- The inner face of a double-walled door on a blast cabinet. It closes the door's hollow and is the flat seat for seal and liner.
- Datum: lower front corner of the door, x toward the hinges, y up.
- Door outline: (0, 0), (676, 0), (676, 725), (272, 725), (0, 435). The outer tray's flanges end in one plane along it and are welded to this piece.
- Behind the hinge edge stands a steel tube, x 624.5 to 674.5, y 22.5 to 702.5. It takes the door's twist and must be tied to this face.
- Glued on: a sponge seal 12 to 24 inside the outline, and a rubber liner from 25 inside it.
- The seal needs a flat, unbroken seat.
- 150 needed each year.

This is a flat plate on purpose. Any bend or step would spoil the seal's seat, and the tray's flanges already give the door its depth. It follows the door outline exactly, with corners rounded to 3, and lies on the flange edges for a weld all round.

DC01 at 1.5 mm is enough, because the rubber liner takes the grit and the closed box gives the stiffness.

The tube behind cannot be reached once the door is closed, so it is plug welded through four holes of 8, spaced evenly at a fifth of the height. They sit at x 636. That is over the tube, but their edges end 12 short of the seal band, so weld and grinding marks lie under the liner and not under the seal. The laser cuts outline and holes together; nothing else is done before welding.

The model, in CadQuery:

```python
"""Door skin."""

from math import atan2, degrees, radians, tan
import cadquery as cq

THIN = 1.5
KNEE = 1300
ROOF = 1615
BROW = 295
SLOPE = degrees(atan2(ROOF - KNEE, BROW))
DOOR_Z = 865
DOOR_W = 676
DOOR_H = 725
PLUG_WELD = 8
PLUG_WELD_IN = 40


def door_outline():
    return [(0, 0), (DOOR_W, 0), (DOOR_W, DOOR_H), ((DOOR_Z + DOOR_H - KNEE) / tan(radians(SLOPE)), DOOR_H), (0, KNEE - DOOR_Z)]


def door_skin(corners):
    """The inner skin, with holes for the plug welds onto the stile."""
    width, height = corners[2]
    return (
        cq.Workplane("XY")
        .polyline(corners)
        .close()
        .extrude(THIN)
        .edges("|Z")
        .fillet(3)
        .faces(">Z")
        .workplane(origin=(0, 0, 0))
        .pushPoints([(width - PLUG_WELD_IN, height * k / 5) for k in (1, 2, 3, 4)])
        .hole(PLUG_WELD)
    )


result = door_skin(door_outline())
```
